- Hangs a drive servo, lying on its side, under a robot's circuit board. Two pieces hold each servo, at lug holes 48 mm apart; the case between them is 40 to 41 mm long.
- Datum: the axis of a vertical 3.2 mm hole in the 1.6 mm board, directly above the piece.
- The lug's flat back is vertical, 6.3 mm outboard of the datum. The lug is 3 mm thick, and its 4.2 mm hole is centred 6.6 mm below the board. Insulating washers fill the top 1.6 mm of that height.
- At the two front places a screw head, 5.6 mm across and 2.4 mm high, sits under the board. Its axis is 5.4 mm inboard and 3.5 mm forward of the datum. One piece must serve both hands.
- Load: 11 N up or down at each lug when the servo stalls.
- Pupils assemble it with hand tools. 20,000 a year.

Two screws must cross in one small block: one down from the board, one in from the lug. Brass flat bar, 10 x 6 mm, gives the lug a flat seat and cuts clean threads. The 10 mm height puts the lug hole at mid-height under the washers. The 6 mm width leaves 42 mm between two pieces for the servo case, and 1.4 mm of wall beside the 3.2 mm bore.

The seating end is tapped M3 through to the bore. An M3x8 lug screw with 1.3 mm of washers enters by 8 - 1.3 - 3 = 3.7 mm and stops 1.1 mm short of the vertical M3 screw.

The back end is sawn at 30°, 3.3 mm from the bore's axis at the middle. A square end there would have its corner 2.2 mm from the neighbouring screw's axis, inside the head's 2.8 mm radius. The mitre clears the head by about 0.8 mm. Turned over, the same piece fits the other side.

CAD program (CadQuery, mm):

```python
"""Cross spacer. Hangs a drive servo under the board: bored for the M3x20 screw, and tapped M3 in the flat end that seats the lug. The mitre clears a breadboard standoff's screw."""

import math
import cadquery as cq

M3 = 3
M3_CLEAR = 3.2
SPACER_W, SPACER_L, SPACER_FACE, SPACER_BACK, SPACER_MITRE = 6, 10, 6.3, 3.3, 30  # flat bar; its two ends from the bore

half = SPACER_W / 2
slant = half * math.tan(math.radians(SPACER_MITRE))
spacer = (
    cq.Workplane("XY")
    .polyline([(SPACER_FACE, -half), (SPACER_FACE, half), (slant - SPACER_BACK, half), (-slant - SPACER_BACK, -half)])
    .close()
    .extrude(SPACER_L / 2, both=True)
    .cut(cq.Workplane("XY").circle(M3_CLEAR / 2).extrude(SPACER_L, both=True))
    .cut(cq.Workplane("YZ").circle(M3 / 2).extrude(SPACER_FACE))
)

result = spacer
```
